Eleven leads pass down the middle of a robot's hollow waist drive. This part keeps them apart from the gears and their grease.
- It hangs from a machined pad on the turret, the datum. The pad is about 115 mm across, with an 80 mm pilot bore and an O-ring recess at its mouth.
- A lip seal for an 80 mm shaft sits 34 to 41 mm below the pad. It turns with the drive's input at up to 720 rpm, while this part stands still in it. Grease lies above the seal.
- Below the seal the hollow input has a bore of 84 mm and ends 143 mm under the pad. The leads must be guarded past that end.
- The leads fill a circle of 62 mm. A rubber insert, 70 mm in diameter and 20 long, grips them inside.
- It must come out upward for service.
- Yearly need: 200.

Seal and insert nearly settle the section: 80 mm outside and 70 inside, a 5 mm wall. The outside is turned 0.03 mm under size to enter the pilot, and leaves 2 mm all round in the spinning input.

The seal's lip rubs at π x 0.08 x 720 / 60 = 3 m/s, which would groove soft steel. So I choose C45, turned from hollow bar, induction-hardened where the lip runs, and ground.

The tube reaches 150 mm below the pad, 7 mm past the input's end. Its lower end tapers by 2 mm over 7, so that it opens the lip instead of folding it. Both ends of the bore are chamfered 2 mm to spare the leads.

A flange of 112 x 8 mm covers the O-ring and takes four M5 screws on a 98 mm circle. Their holes leave 6 mm to the tube and 4 to the rim.

The model, in CadQuery:

```python
"""Cable tube."""

import math
import cadquery as cq


def polar(radius, angle, about=(0, 0)):
    return about[0] + radius * math.cos(math.radians(angle)), about[1] + radius * math.sin(math.radians(angle))


def ring(diameter, count, first=0, about=(0, 0)):
    return [polar(diameter / 2, first + 360 * k / count, about) for k in range(count)]


LEAD = 1
PLAY = 0.03
CLEAR = {3: 3.4, 4: 4.5, 5: 5.5, 6: 6.6, 8: 9, 10: 11, 12: 13.5, 16: 17.5, 20: 22}
TUBE_D = 80
TUBE_BORE = 70
TUBE_L = 150
TUBE_FLANGE = 112
TUBE_FLANGE_T = 8
TUBE_HOLES = ring(98, 4, 45)


def revolved(profile):
    """A piece's body from its half section (radius, z)."""
    return cq.Workplane("XZ").polyline(profile).close().revolve(360, (0, 0), (0, 1))


TUBE_OUTSIDE = [
    ((TUBE_D - PLAY) / 2 - 2, -TUBE_L),
    ((TUBE_D - PLAY) / 2, 7 - TUBE_L),
    ((TUBE_D - PLAY) / 2, 0),
    (TUBE_FLANGE / 2, 0),
    (TUBE_FLANGE / 2, TUBE_FLANGE_T - LEAD),
    (TUBE_FLANGE / 2 - LEAD, TUBE_FLANGE_T),
]

r = TUBE_BORE / 2
tube = (
    revolved([(r, 2 - TUBE_L), (r + 2, -TUBE_L), *TUBE_OUTSIDE, (r + 2, TUBE_FLANGE_T), (r, TUBE_FLANGE_T - 2)])
    .faces(">Z")
    .workplane(origin=(0, 0, TUBE_FLANGE_T))
    .pushPoints(TUBE_HOLES)
    .hole(CLEAR[5], TUBE_FLANGE_T)
)

result = tube
```
